A glazed cabinet door, 2,000 mm high and painted, needs the upright that carries its hinges. It should be slim, and one pattern should serve left and right doors. Datum: rear face, hinge edge, mid-height.

- Three concealed hinges at 0 and ±900 mm. Cup 35 mm across and 11.5 mm deep, centre 20.5 mm from the edge; two 3.5 x 16 screws, 48 mm apart, 6 mm further in.
- Rails 50 mm high and 22 mm thick meet it at both ends. The rear 14.5 mm of each rail runs 9 mm further than the front 7.5 mm. Two 8 x 35 mm dowels per rail, 12 and 30 mm from the door's end and 8 mm from the rear face, go half into each piece.
- A 3 mm pane on 1 mm tape, with a bead behind it, sits in line with the rails' longer part and needs 3 mm of room at its edge.
- With 300 N on the open door's free edge, each hinge carries about 130 N down and the top one 74 N outwards.
- 400 a year.

The width adds up from the hinge edge: 3 mm of wood, the 35 mm cup, another 3 mm, and 9 mm for the pane and its bead. That makes 50 mm; a stile 3 mm slimmer would open the cup hole into the rebate.

I use 22 mm MDF, which paints well and matches the rails. The cup hole is 12.5 mm deep and leaves 9.5 mm in front, and the 14.5 mm screw pilots leave 7.5 mm, so nothing shows through.

The rebate, 9 mm wide and 14.5 mm deep, runs the whole length. A router cuts it in one straight pass, the rails' longer rear parts fill it at the ends, and the glazed opening gets square corners without hand work.

Dowel holes are 18.5 mm deep for 17.5 mm of dowel. All holes are symmetric about mid-height, so the same stile, turned end for end, fits the other door. The front edges along the hinge side and both ends are rounded by 1 mm to hold the paint.

CAD program (CadQuery, mm):

```python
"""Hinge stile. Origin: back face, hinge edge, mid-height."""

import cadquery as cq

HEIGHT = 2060
PLINTH_H = 60
BOARD, DOOR_T, EASE = 18, 22, 1  # board thicknesses
BOX_H = HEIGHT - PLINTH_H
DOWEL_D = 8
DOWEL_L = 35
PILOT, PILOT_DEEP = {3.5: 2.5, 4: 2.8}, 14.5  # pilot drill for each wood screw
REVEAL = 2
FRAME = 50
REBATE_W = 9
REBATE_D = 14.5
DOOR_DOWEL_Y, DOOR_DOWEL_IN, DOOR_BORE = -8, (12, 30), DOWEL_L / 2 + 1  # two dowels a corner
DOOR_DOWEL_Z = [s * (BOX_H / 2 - d) for s in (1, -1) for d in DOOR_DOWEL_IN]
HINGE_Z = (-900, 0, 900)  # the right door's three match the left door's
CUP = 35
CUP_DEEP = 11.5
CUP_IN = 4.5
CUP_SCREWS = 48
CUP_SCREW_IN = 6
CUP_X = BOARD - REVEAL + CUP_IN  # from the door's edge
BOTH = (-1, 1)

cups = (
    cq.Workplane("XZ")
    .pushPoints([(CUP_X, z) for z in HINGE_Z])
    .circle(CUP / 2)
    .extrude(CUP_DEEP + 1)
)
cup_screws = (
    cq.Workplane("XZ")
    .pushPoints([(CUP_X + CUP_SCREW_IN, z + s * CUP_SCREWS / 2) for z in HINGE_Z for s in BOTH])
    .circle(PILOT[3.5] / 2)
    .extrude(PILOT_DEEP)
)
dowels = (
    cq.Workplane("YZ", origin=(FRAME - REBATE_W, 0, 0))
    .pushPoints([(DOOR_DOWEL_Y, z) for z in DOOR_DOWEL_Z])
    .circle(DOWEL_D / 2)
    .extrude(-DOOR_BORE)
)
rebate = cq.Workplane(origin=(FRAME - REBATE_W / 2, -REBATE_D / 2, 0)).box(REBATE_W, REBATE_D, BOX_H)

stile = (
    cq.Workplane(origin=(0, -DOOR_T, 0))
    .box(FRAME, DOOR_T, BOX_H, centered=(False, False, True))
    .faces("<Y")
    .edges("not >X")
    .fillet(EASE)
    .cut(rebate)
    .cut(cups)
    .cut(cup_screws)
    .cut(dowels)
)

result = stile
```
